A hard plastic fingertip needs a soft gripping face, 120 a year, that wearers can have replaced without a new fingertip. The pad grips paper, pens and cups with up to 30 N, wet or dry.

The fingertip gives it a flat seat. Distances run along that seat from a point 6.8 mm below the end joint's axis; the seat climbs 9° toward the tip. The pad must complete the fingertip's outline: about 14 mm wide, its underside 9 mm below the joint's axis, closing in a dome 23 mm ahead of it. Behind the seat the fingertip has a room centred at 13.3 mm: an opening of 12.6 × 8.4 mm through a lip 0.8 mm thick, then 14.2 × 10 mm down to a depth of 1.7 mm.

One obstacle: a screw head of 3.8 mm diameter sits 0.6 mm behind the seat at 10.2 mm, and a 1.5 mm hexagon key has to reach it with the pad in place. The screw stands 9° off the seat's normal, so the key comes in leaning toward the joint.

Silicone grips wet and dry and stands up to skin oils. The pad is cured in a two-plate mould, parted at its flat back.

It has to hold without glue if it is to be replaced. A foot of 12.6 × 8.4 mm therefore passes through the seat and widens by 0.8 mm all round behind it. At 14.2 × 10 mm behind the lip and 1.7 mm deep in all it fills the room there. The widened rim has a chamfer, so it can be squeezed in, and silicone stretches enough to come out of the mould over it. The pad's rear end starts at 5.5 mm on the seat and leans back by 1.6 mm on its way to the gripping face. That is a second undercut, in the outer plate, and the silicone stretches over it too.

The outer face carries on the fingertip's curve and dome. Three grooves, 0.8 mm wide at 2.5 mm pitch, cross it where it grips, to give edges and let water out. A 4.4 mm recess in the foot clears the screw head, and a 2.4 mm hole through the pad lets the key in. The hole is square to the seat, so the leaning key pushes the silicone about 0.4 mm aside at the mouth.

CAD program (FreeCAD, mm):

```python
"""Tip pad, with its gripping face up: the other way up from the brief. Its back on z = 0, its foot below; x runs along the seat from the brief's point."""

import math
import FreeCAD as App
import Part
from FreeCAD import Vector

TIP_LONG = 23
STRUT_GAP = 11.6
FORK_PLAY = 0.3
TIP_SCREW_X = 10
M2 = 2
TIP_SCREW = M2, 5, 3.8, 2, 1.5  # ISO 4762
TIP_ROWS = [(-5, 7.3, 5.6, -8.5, 4), (0, 7.3, 5.6, -8.8, 4), (4.5, 7, 5.4, -9, 3.2), (9, 7.2, 5.1, -9, 2.6), (13, 7.1, 4.7, -8.7, 2.3)]  # x, half width, top, bottom, fullness
TIP_SCREW_SEAT = -2.6
PAD_Y = -6.8
PAD_SLOPE = 9
PAD_FROM = 5.5
PAD_T = 1.6
KEY_NECK, KEY_HEAD, KEYHOLE_D = 0.8, 0.9, 2.4  # the pad's foot is sunk in the seat, barbed all round
TIP_FOOT = (12.6, 8.4, 3, 0.8)
TIP_FOOT_X = 13.3
GROOVE_WIDE = 0.8
GROOVE_PITCH = 2.5
TIP_GROOVE_X = 15
TIP_GROOVE_FLOOR = 3.2
ACROSS = App.Rotation(Vector(1, 0, 0), 90)  # x toward the tip, y across the finger, z down to the gripping face


def eased(rows, y):
    """The row at y, on curves that pass through the given rows and never overshoot them."""
    rates = [[(v - u) / (b[0] - a[0]) for u, v in zip(a, b)] for a, b in zip(rows, rows[1:])]
    slopes = [rates[0], *([2 * p * q / (p + q) if p * q > 0 else 0 for p, q in zip(a, b)] for a, b in zip(rates, rates[1:])), rates[-1]]
    k = max(i for i in range(len(rows) - 1) if rows[i][0] <= y)
    h = rows[k + 1][0] - rows[k][0]
    t = (y - rows[k][0]) / h
    return [(1 + 2 * t) * (1 - t) ** 2 * a + t * (1 - t) ** 2 * h * p + t * t * (3 - 2 * t) * b + t * t * (t - 1) * h * q for a, b, p, q in zip(rows[k], rows[k + 1], slopes[k], slopes[k + 1])]


def rounded_block(long, wide, high, corner, top):
    block = Part.makeBox(long, wide, high, Vector(-long / 2, -wide / 2, top - high))
    upright = [e for e in block.Edges if abs(e.Vertexes[0].Z - e.Vertexes[-1].Z) > high / 2]
    return block.makeFillet(corner, upright)


def make_foot(long, wide, corner, barb):
    """A pad's foot, from the pad's back toward -z."""
    neck = rounded_block(long, wide, KEY_NECK, corner, 0)
    head = rounded_block(long + 2 * barb, wide + 2 * barb, KEY_HEAD, corner + barb, -KEY_NECK)
    low = [e for e in head.Edges if e.CenterOfMass.z < -KEY_NECK - 0.9 * KEY_HEAD]
    head = head.makeChamfer(KEY_HEAD / 2, low)
    return neck.fuse(head)


def tip_section(x, half, top, bottom, fullness):
    turns = [k * math.pi / 12 for k in range(12, 36)]  # from the top, so that the seam stays clear of the pad
    rays = [(math.sin(t), math.cos(t), (abs(math.sin(t)) ** fullness + abs(math.cos(t)) ** fullness) ** (-1 / fullness)) for t in turns]
    points = [Vector(x, (top + bottom) / 2 - (top - bottom) / 2 * c * r, half * s * r) for s, c, r in rays]
    curve = Part.BSplineCurve()
    curve.interpolate(Points=points, PeriodicFlag=True)
    return Part.Wire([curve.toShape()])


def tip_skin():
    """Shell and pad as one body, which ends in a dome."""
    x, half, top, bottom, fullness = TIP_ROWS[-1]
    rows, middle = [eased(TIP_ROWS, k) for k in range(TIP_ROWS[0][0], x + 1, 2)], (top + bottom) / 2
    for angle in range(14, 85, 14):
        size = math.cos(math.radians(angle))
        rows.append((x + (TIP_LONG - x) * math.sin(math.radians(angle)), half * size, middle + (top - middle) * size, middle + (bottom - middle) * size, 2 + (fullness - 2) * size))
    return Part.makeLoft([tip_section(*row) for row in rows], True, False, False, 8)


PAD_BACK = App.Placement(Vector(0, PAD_Y, 0), App.Rotation(Vector(0, 0, 1), PAD_SLOPE) * ACROSS)  # z points into the pad
TIP_SCREW_HEAD = App.Placement(Vector(TIP_SCREW_X, TIP_SCREW_SEAT, 0), ACROSS)

# the part of the skin above the pad's back and ahead of its sloping end
room = Part.Face(Part.makePolygon([
    Vector(PAD_FROM, -STRUT_GAP, 0),
    Vector(2 * TIP_LONG, -STRUT_GAP, 0),
    Vector(2 * TIP_LONG, -STRUT_GAP, TIP_LONG),
    Vector(PAD_FROM - TIP_LONG / math.tan(math.radians(60)), -STRUT_GAP, TIP_LONG),
    Vector(PAD_FROM, -STRUT_GAP, 0),
])).extrude(Vector(0, 2 * STRUT_GAP, 0))
pad = tip_skin().transformed(PAD_BACK.inverse().toMatrix()).common(room)

for k in (-1, 0, 1):
    corner = Vector(TIP_GROOVE_X + k * GROOVE_PITCH - GROOVE_WIDE / 2, -STRUT_GAP, TIP_GROOVE_FLOOR)
    pad = pad.cut(Part.makeBox(GROOVE_WIDE, 2 * STRUT_GAP, PAD_T, corner))

pad = pad.fuse(make_foot(*TIP_FOOT).translated(Vector(TIP_FOOT_X, 0, 0)))

# room for the screw's head, and a way for its key
screw_x = (PAD_BACK.inverse() * TIP_SCREW_HEAD).multVec(Vector(0, 0, TIP_SCREW[3])).x
pad = pad.cut(Part.makeCylinder(TIP_SCREW[2] / 2 + FORK_PLAY, 2 * PAD_T, Vector(screw_x, 0, -2 * PAD_T)))
pad = pad.cut(Part.makeCylinder(KEYHOLE_D / 2, 2 * TIP_LONG, Vector(screw_x, 0, -TIP_LONG)))

result = pad
Part.show(result)
```
